A small cast clamp covers a wire opening in a motor's side. Between its back and the motor is a gap that would let in workshop dust, and this piece fills it.

- The gap is 1 mm, with painted aluminium on both sides and steel sheet edges along the last 1.5 mm.
- Behind the clamp the motor's side is open in the middle: 20.5 mm wide over the first 6 mm from the hood, and 15 mm wide from 9 to 18 mm. The hood's face is open there too, 20.1 mm wide.
- The clamp's back is 19.5 mm long, and 24.3 mm wide at the hood, narrowing to 23.6 mm at the far end.
- A wire channel, 15.8 mm wide, runs along its middle from the hood for 16.5 mm and must stay open.
- At the hood end the seal must also meet the hood's face.
- The clamp is held by two M2 screws and can take only a light push.
- It is fitted to the clamp before assembly; up to 100 C; 20,000 a year.

Only a soft material seals an uneven gap without loading two small screws, so this is closed-cell foam with an adhesive back, cut on a steel-rule die. At 1.5 mm thick it is squeezed by a third in the 1 mm gap.

The shape is a U round the wire channel. Its legs are 3.9 mm wide and the bridge past the channel's end is 3 mm. It is 23.6 mm wide overall, the clamp's width at its narrow end, so it doesn't show beside the casting.

Not all of that width seals. Over the first 6 mm from the hood only the outer 1.6 mm of each leg bears on the motor, and only the last 1.5 mm of the bridge does, on the sheet edges. That closes the U against dust but leaves little to spare, so the gasket must be stuck on flush with the clamp's far end and centred on its width.

The legs run 0.3 mm past the clamp at the hood end, so their tips press on the hood and close that corner. Corners are rounded by 0.5 mm, and by 1 mm inside the bridge.

The part in FreeCAD (millimetres):

```python
"""Clamp gasket."""

import math
import FreeCAD as App
import Part
from FreeCAD import Vector

DRAFT = 1  # outside of the die castings
BELL_L = 12
LAND = 6  # from the hood's face to the motor's rear casting
HOOD_W = 24.5
CLAMP_LAP = 1.5  # the clamp's far end lies so far over the steel sheets
NOSE_WALL = 3
GASKET_T = 1.5
GASKET_OVER = 0.3  # its tips press on the hood
POCKET_W = 15.8


def lean(height, degrees=DRAFT):
    """How far a drafted face leans over that height."""
    return height * math.tan(math.radians(degrees))


CLAMP_L = LAND + BELL_L + CLAMP_LAP
CLAMP_HALF = HOOD_W / 2 - lean(LAND)


def rounded(corners):
    """A polygon from (x, y, radius) corners."""
    points = [Vector(x, y, 0) for x, y, r in corners]
    count = len(points)
    arcs = []
    for i, (x, y, r) in enumerate(corners):
        p = points[i]
        back = (points[i - 1] - p).normalize()
        ahead = (points[(i + 1) % count] - p).normalize()
        half_angle = back.getAngle(ahead) / 2
        setback = r / math.tan(half_angle)
        inward = (back + ahead).normalize()
        middle = p + inward * (r / math.sin(half_angle) - r)
        arcs.append((p + back * setback, middle, p + ahead * setback))
    edges = []
    for i, (start, middle, end) in enumerate(arcs):
        edges.append(Part.Arc(start, middle, end).toShape())
        edges.append(Part.LineSegment(end, arcs[(i + 1) % count][0]).toShape())
    return Part.Face(Part.Wire(edges))


def gasket_corners():
    """A U that covers the clamp's back; y runs from the hood's face, at 0, to the clamp's far end."""
    outer, inner = CLAMP_HALF - lean(CLAMP_L), POCKET_W / 2
    half = [(inner, CLAMP_L - NOSE_WALL, 1), (inner, -GASKET_OVER, 0.5), (outer, -GASKET_OVER, 0.5), (outer, CLAMP_L, 0.5)]
    return half + [(-x, y, r) for x, y, r in half[::-1]]


gasket = rounded(gasket_corners()).extrude(Vector(0, 0, GASKET_T))

result = gasket
Part.show(result)
```
